- Carries twelve BOD bottles to a laboratory robot's deck, holds them upright under its probes, and is lifted out by hand.
- Bottles: 68 mm across, 132 mm high, straight-sided up to 64 mm, bottom edge rounded by 5 mm; 0.53 kg each when full.
- The robot dips two probes at once, 77 mm apart across the rack. Bottles may shift in the rack by no more than 0.5 mm to each side; the rack's own play on the deck, up to 0.5 mm to each side, comes on top, and the probes clear the bottle's neck by 1.7 mm.
- Four corner blocks on the deck, 15 mm high, enclose a space of 163.5 × 454 mm with corners of R 20.25. Above the blocks, 500 mm is free lengthwise.
- Racks stand side by side at 180 mm.
- Salty water drips on it and must run off. Room temperature varies by about 10 °C.
- 200 a year.

Two hundred a year don't repay a mould of this size, so I mill it from polypropylene plate, which is light and ignores salt water. The body is 163 × 453 mm. The 1 mm of play along it takes the 0.7 mm that polypropylene grows over 10 °C.

Pockets of 69 mm give a bottle 0.5 mm to each side. They stand at 77 mm across, to suit the probes, and at 74 mm lengthwise, which leaves 5 mm between them. They are 30 mm deep, well below the bottle's shoulder. A 48 mm hole in each floor leaves a ledge under the bottle. Alone it doesn't drain the pocket: the bottle's flat foot, 58 mm across, covers the hole, and the deck closes it from below, so salty water would stay in the rack and under it. Each floor therefore has a slot through it, 8 mm wide and 66 mm long, lengthwise across the hole, which reaches 4 mm past the bottle's foot at both ends. The underside has two grooves, 8 mm wide and 3 mm deep, one along each row of six holes and out at both ends of the rack, between the corner blocks.

A 3 mm chamfer round the foot leads the rack down between the corner blocks. The grips stand out 14 mm at both ends, with their underside 25 mm above the deck, so fingers fit beneath. Everything is reached from two sides: the underside up to the grips first, then the top.

CAD program (FreeCAD, mm):

```python
"""Rack."""

import FreeCAD as App
import Part
from FreeCAD import Vector

RACK_W, RACK_L, RACK_H, RACK_R, RACK_RIM, RACK_RECESS, RACK_FLOOR = 163, 453, 45, 20, 4, 10, 5
RACK_LEAD_IN = 3  # round its foot, so that it slides down between the corner blocks
POCKET_D, POCKET_CHAMFER, POCKET_PITCH_X, POCKET_PITCH_Y, POCKET_ROWS = 69, 1.5, 77, 74, 6
DRAIN_D = 48
DRAIN_SLOT_L, DRAIN_W, DRAIN_GROOVE = 66, 8, 3  # the slots reach past the bottle's foot, and the grooves lead out under the rack's ends
GRIP_W, GRIP_OUT, GRIP_H, GRIP_ROOT_R, NOTCH_R, NOTCH_DEPTH = 88, 14, 20, 6, 11, 6


def row(count, pitch):
    return [(k - (count - 1) / 2) * pitch for k in range(count)]


POCKETS = [(x, y) for x in row(2, POCKET_PITCH_X) for y in row(POCKET_ROWS, POCKET_PITCH_Y)]


def bore(x, y, top, d, depth):
    return Part.makeCylinder(d / 2, depth, Vector(x, y, top - depth))


def upright(shape):
    return [e for e in shape.Edges if e.BoundBox.ZLength > 1]


def rounded_box(w, l, h, r, z):
    box = Part.makeBox(w, l, h, Vector(-w / 2, -l / 2, z))
    return box.makeFillet(r, upright(box))


def slot(x, y, length, width, height):
    r, s = width / 2, (length - width) / 2
    a, b = Vector(x + r, y - s, 0), Vector(x + r, y + s, 0)
    c, d = Vector(x - r, y + s, 0), Vector(x - r, y - s, 0)
    wire = Part.Wire([
        Part.LineSegment(a, b).toShape(),
        Part.Arc(b, Vector(x, y + s + r, 0), c).toShape(),
        Part.LineSegment(c, d).toShape(),
        Part.Arc(d, Vector(x, y - s - r, 0), a).toShape(),
    ])
    return Part.Face(wire).extrude(Vector(0, 0, height))


part = rounded_box(RACK_W, RACK_L, RACK_H - GRIP_H, RACK_R, 0)
part = part.makeChamfer(RACK_LEAD_IN, [e for e in part.Edges if e.BoundBox.ZMax < 0.01])

# upper part with the grips
grip_l = RACK_L + 2 * GRIP_OUT
top = rounded_box(RACK_W, RACK_L, GRIP_H, RACK_R, RACK_H - GRIP_H)
top = top.fuse(Part.makeBox(GRIP_W, grip_l, GRIP_H, Vector(-GRIP_W / 2, -grip_l / 2, RACK_H - GRIP_H)))
notch_y = NOTCH_DEPTH - NOTCH_R - GRIP_OUT - RACK_L / 2
top = top.cut(Part.makeCylinder(NOTCH_R, GRIP_H + 2, Vector(0, notch_y, RACK_H - GRIP_H - 1))).removeSplitter()
top = top.makeFillet(GRIP_ROOT_R, [
    e for e in upright(top)
    if abs(abs(e.CenterOfMass.x) - GRIP_W / 2) + abs(abs(e.CenterOfMass.y) - RACK_L / 2) < 0.01
])
top = top.makeFillet(2, [e for e in upright(top) if abs(e.CenterOfMass.y) > RACK_L / 2 + GRIP_OUT - 0.01])
part = part.fuse(top).removeSplitter()

part = part.cut(rounded_box(RACK_W - 2 * RACK_RIM, RACK_L - 2 * RACK_RIM, RACK_RECESS, RACK_R - RACK_RIM, RACK_H - RACK_RECESS))

pocket_top = RACK_H - RACK_RECESS
for x, y in POCKETS:
    part = part.cut(bore(x, y, pocket_top, POCKET_D, pocket_top - RACK_FLOOR))
    part = part.cut(Part.makeCone(POCKET_D / 2, POCKET_D / 2 + POCKET_CHAMFER, POCKET_CHAMFER, Vector(x, y, pocket_top - POCKET_CHAMFER)))
    part = part.cut(bore(x, y, pocket_top, DRAIN_D, RACK_H))

for x, y in POCKETS:
    part = part.cut(slot(x, y, DRAIN_SLOT_L, DRAIN_W, RACK_FLOOR))

for x in row(2, POCKET_PITCH_X):
    part = part.cut(Part.makeBox(DRAIN_W, RACK_L, DRAIN_GROOVE, Vector(x - DRAIN_W / 2, -RACK_L / 2, 0)))

result = part.removeSplitter()
Part.show(result)
```
